A top plate is wanted for a toy drone's two-bladed rotor. It keeps both hinged blades on their pins.
- Datum: rotor axis, at the hub's floor, on which the blades lie.
- Pins: 2 mm, at 6 mm either side of the axis, rising to 3.3; their ends taper from 3.0.
- Central boss: 3.4 mm across, top at 2.4.
- Blade roots: 2.2 mm thick, and they must swing freely.
- One M1.4 × 6 pan-head screw, head 2.7 mm, holds everything. Its thread runs from 0.6 to 3.0 below the floor.
- Each blade pulls outward with about 10 N at 10,200 rpm.
- The owner removes the plate to change blades.
- 800,000 a year.

The pins are the weak point. Alone, each is a cantilever with 10 N acting 1.2 mm up, which gives 12 N·mm / 0.785 mm³ = 15 MPa at its foot. The plate therefore has 2.05 mm holes that support the pins' upper ends as well.

It is an ABS moulding, 18.6 × 7 mm, with rounded ends. Spinning mass should stay low, so the plate is only 1 mm thick, stiffened by ribs 0.6 high: a rim, a spine, and spokes round each pin's eye. All ribs face up. The flat underside rests on the central boss and leaves the blades 0.2 mm of play however hard the screw is turned.

The raised eyes are 4 mm across, so that the two inner spokes at each run into it. They would pass an eye of 3.2 mm with a gap of only 0.2 mm, and the steel that forms it, 0.6 high, would be too thin to last.

The screw's head sits at 3.6, in a 3 mm recess. The screw then reaches 1.8 mm into its thread, which is six turns, and doesn't bottom.

The part in FreeCAD (millimetres):

```python
"""Hub plate. The hub's floor, the brief's datum, is at z = 12.6."""

import FreeCAD as App
import Part
from FreeCAD import Vector

CLEAR = 1.5
WELL = 3.0
HUB_FLOOR = 12.6
HUB_GAP = 2.4
HUB_PLATE_T = 1.0
HUB_RIB = 0.6
HUB_SEAT = HUB_FLOOR + HUB_GAP + 1.2
HUB_L = 18.6
HUB_W = 7
BLADE_PIN_R = 6
BLADE_PIN_D = 2

Z = Vector(0, 0, 1)


def pair(x, y):
    return [(x, y), (-x, y)]


def peg(at, d, z0, z1):
    """A boss, pin or cored hole: d across, from z0 up to z1."""
    return Part.makeCylinder(d / 2, z1 - z0, Vector(*at, z0))


def slot(length, width, z, h):
    """A round-ended block, length overall along x, from z up by h."""
    r = width / 2
    c = length / 2 - r
    wire = Part.Wire([
        Part.LineSegment(Vector(-c, -r, z), Vector(c, -r, z)).toShape(),
        Part.Arc(Vector(c, -r, z), Vector(c + r, 0, z), Vector(c, r, z)).toShape(),
        Part.LineSegment(Vector(c, r, z), Vector(-c, r, z)).toShape(),
        Part.Arc(Vector(-c, r, z), Vector(-c - r, 0, z), Vector(-c, -r, z)).toShape(),
    ])
    return Part.Face(wire).extrude(Vector(0, 0, h))


def rib(length, x=0, y=0, angle=0):
    """A rib centred on (x, y), turned by angle, standing on z = 0."""
    bar = Part.makeBox(length, HUB_RIB, HUB_RIB, Vector(-length / 2, -HUB_RIB / 2, 0))
    return bar.rotated(Vector(0, 0, 0), Z, angle).translated(Vector(x, y, 0))


BLADE_PINS = pair(BLADE_PIN_R, 0)

low = HUB_FLOOR + HUB_GAP
top = low + HUB_PLATE_T

# rim, spine, eyes, and four spokes at each eye
plate = slot(HUB_L, HUB_W, low, HUB_PLATE_T + HUB_RIB)
plate = plate.cut(slot(HUB_L - 2 * HUB_RIB, HUB_W - 2 * HUB_RIB, top, HUB_RIB))
ribs = [
    rib(2 * BLADE_PIN_R).translated(Vector(0, 0, top)),
    Part.makeCylinder(2, HUB_RIB, Vector(0, 0, top)),
]

# runs into the inner spokes, which leaves no thin steel between; its seam lies inside the spine
eye = [Part.makeCylinder(2, HUB_RIB).rotated(Vector(0, 0, 0), Z, 180)]
eye += [rib(1.7, 2.2).rotated(Vector(0, 0, 0), Z, a) for a in (-45, 45)]
eye += [rib(3.6, -1.5, 1.6 * s, 60 * s) for s in (-1, 1)]
for x, y in BLADE_PINS:
    turn = 0 if x > 0 else 180
    ribs += [s.rotated(Vector(0, 0, 0), Z, turn).translated(Vector(x, y, top)) for s in eye]

plate = plate.multiFuse(ribs).removeSplitter()

holes = [peg((0, 0), WELL, HUB_SEAT, HUB_SEAT + 1), peg((0, 0), CLEAR, low, HUB_SEAT)]
holes += [peg(at, BLADE_PIN_D + 0.05, low, HUB_SEAT + 1) for at in BLADE_PINS]
for hole in holes:
    plate = plate.cut(hole)

result = plate.removeSplitter()
Part.show(result)
```
